- Covers the joint between a mower's body and its detachable deck, against rain and clippings.
- x is ahead of the sprocket axis, y from the centreline, z above ground.
- It rests on a steel box: top at z 319, y ±135, rear edge at x 452, front wall at x 520.
- A carrying handle is screwed down over it, with 14 mm feet and M6 screws at x 480, y ±41. The underside of its grip is at z 364; a gloved hand must fit below.
- Two latch tabs, x 492 to 496, rise through it and reach out to y ±146. They swing by 9°.
- At the rear it enters the body's opening at x 390, 129 mm to each side, and pitches 10° each way about x 440, z 85. In the middle the body's roof is cut back to x 353, at z 378.
- The lift crank moves inside, up to z 285 and 25 mm to each side.
- 4,000 a year.

This piece is meant to carry no load, but it is the face of the joint and stands in the sun, so it is injection-moulded in ASA with 3 mm walls, which thin to 2 mm at the rear edges of the hood's sides.

Over the steel box it is a low roof, up to z 345. Behind the box it becomes a hood up to z 353, open to the rear, with sides down to about z 254 that screen the moving crank. There it narrows from 135 mm to 123 mm a side, which leaves about 6 mm in the body's opening.

The hood alone is too short to keep out rain and clippings. Its roof ends at x 381, 28 mm ahead of the body's roof in the middle. At 10° down that edge swings to x 429, which opens 76 mm there and about 34 mm at the sides. So the designer of the body's shell is asked for an apron of 2 mm EPDM along the opening's top and sides, which lies on the hood and reaches ahead to x 440, 11 mm past the roof's edge even then. Without it the joint stays open. It is lifted by hand while the deck is hung on. At 10° up the handle's feet swing back to about x 427, so the apron's front edge needs a slit 20 mm long in line with each foot, at y ±64, where the rubber parts round it.

A roof at z 353 would leave only 11 mm under the grip. So the middle is sunk to z 322, which gives a hand 42 mm of height. Feet at y ±41 would leave 68 mm between them, and a gloved hand needs about 105 mm. So the designers of the handle and the steel box are asked to move the feet and their screw holes out to y ±64, which leaves 114 mm. That must be settled before the cowl is made, as it is drawn for the new places and does not fit feet at y ±41: its recess reaches 74 mm to each side, and the latch slots start at y ±86, clear of the recess's walls. The sunk floor lies directly on the steel, and the handle's feet hold it there, so the cowl needs no screws of its own. On a bare floor they would crush it: an M6 screw at 10 N m pulls with about 8.3 kN, which is 70 MPa on the 120 mm² under a foot, and ASA yields at about 45 MPa. The floor would creep and the carrying handle work loose. So each hole is 10.4 mm wide and takes a steel sleeve, 10 mm outside, 6.6 mm inside and 3 mm long, that bears the screw's pull: about 190 MPa on its 44 mm², where mild steel yields at 235 MPa. The foot still covers the hole's rim by 1.8 mm all round, which holds the cowl down.

Each latch tab has an upright slot 8 mm wide, 2 mm clear on either side, that opens through the cowl's edge. Slots and recess all draw upward, so the mould needs no slides.

The model, in CadQuery, is the cowl alone: the sleeves are separate parts, and the apron belongs to the body.

```python
"""Cowl."""

import math
import cadquery as cq

SIDES = (-1, 1)  # right, left
DRAFT = math.tan(math.radians(1.5))
WALL = 3  # of all shells
COUPLING_TOP = 319
LATCH_X = 496
LATCH_T = 4
HANDLE_X = 480
HANDLE_HALF = 64  # a gloved hand fits between the feet
SLEEVE_HOLE = 10.4  # for steel sleeves, 10 outside, that bear the pull of the handle's screws
COWL = [(-140, 240), (140, 240), (138, 322), (58, 353), (-58, 353), (-138, 322)]  # y, z
COWL_PLAN = [(380, -123), (444, -127), (450, -135), (523, -135, 6), (523, 135, 6), (450, 135), (444, 127), (380, 123)]


def directions(line, k):
    """The ways into and out of a corner of a closed line."""
    return (line[k] - line[k - 1]).normalized(), (line[(k + 1) % len(line)] - line[k]).normalized()


def outline(points, z):
    """A wire at height z through (x, y) or (x, y, radius of a square corner)."""
    line = [cq.Vector(p[0], p[1], z) for p in points]
    corners = []
    for k, p in enumerate(line):
        before, after = directions(line, k)
        r = points[k][2] if len(points[k]) > 2 else 0
        middle = p + (after - before) * (r * (1 - math.sqrt(0.5)))
        corners.append((p - before * r, middle, p + after * r, r))
    edges = []
    for k, (start, middle, end, r) in enumerate(corners):
        if r:
            edges.append(cq.Edge.makeThreePointArc(start, middle, end))
        edges.append(cq.Edge.makeLine(end, corners[(k + 1) % len(corners)][0]))
    return cq.Wire.assembleEdges(edges)


def inset(points, by):
    """A closed counterclockwise outline, smaller all round."""
    line, out = [cq.Vector(p[0], p[1], 0) for p in points], []
    for k, p in enumerate(line):
        before, after = directions(line, k)
        q = p + cq.Vector(-before.y - after.y, before.x + after.x, 0) * (by / (1 + before.dot(after)))
        out.append((q.x, q.y, *(r - by for r in points[k][2:])))
    return out


def oblong(x0, x1, y0, y1, *radius):
    return [(x0, y0, *radius), (x1, y0, *radius), (x1, y1, *radius), (x0, y1, *radius)]


def drafted(points, z0, z1, slope=DRAFT):
    """An outline at z0 that narrows toward z1, or widens if the slope is negative."""
    return cq.Solid.makeLoft([outline(points, z0), outline(inset(points, slope * abs(z1 - z0)), z1)], True)


def cowl_skin(t):
    plan = [(x - (20 if t and x < 400 else 0), *rest) for x, *rest in COWL_PLAN]
    side = inset([(300, 200), (530, 200), (530, 322), (513, 360), (300, 360)], t)
    handle_well = inset(oblong(442, 560, -HANDLE_HALF - 10, HANDLE_HALF + 10, 10), -t)
    return (
        cq.Workplane("YZ", origin=(340, 0, 0))
        .polyline(inset(COWL, t))
        .close()
        .extrude(200)
        .intersect(cq.Workplane(obj=drafted(inset(plan, t), 250 - t / 3, 360, DRAFT / 2)))
        .intersect(cq.Workplane("XZ", origin=(0, 150, 0)).polyline(side).close().extrude(300))
        .cut(cq.Workplane(obj=drafted(handle_well, COUPLING_TOP + WALL - t, 365, -0.2)))
    )


def cowl_notch():
    """What is cut away below: room for the steel box ahead, and for the body's front behind."""
    return (
        cq.Workplane("XZ", origin=(0, 200, 0))
        .polyline([
            (340, 200), (600, 200), (600, COUPLING_TOP), (451, COUPLING_TOP), (449, 254),
            (425, 254), (382, 285), (370, 318), (340, 318),
        ])
        .close()
        .extrude(400)
        .edges(cq.selectors.NearestToPointSelector((425, 0, 254)))
        .fillet(30)
        .edges(cq.selectors.NearestToPointSelector((382, 0, 285)))
        .fillet(20)
    )


def make_cowl():
    sleeve_holes = (
        cq.Workplane("XY", origin=(0, 0, COUPLING_TOP - 1))
        .pushPoints([(HANDLE_X, s * HANDLE_HALF) for s in SIDES])
        .circle(SLEEVE_HOLE / 2)
        .extrude(WALL + 2)
    )
    latch_slots = (
        cq.Workplane("XY", origin=(0, 0, 310))
        .pushPoints([(LATCH_X - LATCH_T / 2, s * (86 + 145) / 2) for s in SIDES])
        .rect(LATCH_T + 4, 145 - 86)
        .extrude(50)
        .edges("|Z")
        .fillet(2)
    )
    return cowl_skin(0).cut(cowl_skin(WALL)).cut(cowl_notch()).cut(sleeve_holes).cut(latch_slots)


result = make_cowl()
```
